We need 150 floating middle pieces a year for the coupling between a gearhead and a turning platform. The piece passes torque between two shafts that are not quite in line, and must put no thrust on the gearhead, whose shaft bears only about 30 N endwise.

Both coupling halves are Ø23, one aluminium, one stainless steel. Their faces stand 4.6 mm apart. Each has a slot across its face, 6 mm wide and 5 mm deep, with flanks held to ±0.01 mm; the two slots lie at 90°. A Ø11 nose on the driving half reaches 6 mm from its face, through the middle of your part. Everything turns inside a Ø28 bore.

Torque reaches 1.9 N m in both directions. Angular play does no harm, as fixed stops set the end positions. The motor may warm the coupling by 20 K. Light grease is allowed. At assembly the part enters the driving half's slots unseen.

Free sliding matters more here than strength. Acetal slides well on both metals, and the load on it is low: 1.9 N m / (2 x 8.4 mm) = 113 N on each half of a tenon, or about 6 MPa on its flank.

The part is a turned Ø23 ring with one tenon milled on each face, the two at 90°. The web is 3 mm thick, which leaves 0.8 mm to each coupling half, so nothing squeezes it endwise. The tenons are 5 mm high and stand 4.2 mm deep in their slots.

They are 5.94 mm wide. With every flank held to ±0.01 mm, the play in a 6 mm slot is at least 0.02 mm. Warming by 20 K takes about 0.01 mm of that, so the cross still floats.

The Ø13 bore clears the Ø11 nose by 1 mm all round. Chamfers of 0.5 mm along the tenon tips lead them into slots that the fitter cannot see.

The part in CadQuery (millimetres):

```python
"""Coupling cross. Its tenons are a running fit, lightly greased, so it floats and passes only torque; the run onto each stop takes up their play."""

import cadquery as cq

LEAD_IN = 0.5
COUPLING_D = 23
TENON_W = 6
TENON_H = 5
CROSS_WEB = 3
CROSS_BORE = 13
TENON_PLAY = 0.06
UP = (True, True, False)

lower_tenon = cq.Workplane("XY", origin=(0, 0, -TENON_H)).box(
    COUPLING_D, TENON_W - TENON_PLAY, TENON_H, centered=UP
)
upper_tenon = cq.Workplane("XY").box(
    TENON_W - TENON_PLAY, COUPLING_D, CROSS_WEB + TENON_H, centered=UP
)

cross = (
    cq.Workplane("XY")
    .box(COUPLING_D, COUPLING_D, CROSS_WEB, centered=UP)
    .union(lower_tenon)
    .union(upper_tenon)
    .faces("<Z").edges("|X").chamfer(LEAD_IN)
    .faces(">Z").edges("|Y").chamfer(LEAD_IN)
    .intersect(cq.Workplane("XY").cylinder(COUPLING_D, COUPLING_D / 2))
    .faces(">Z").workplane(origin=(0, 0, 0))
    .hole(CROSS_BORE)
)

result = cross
```
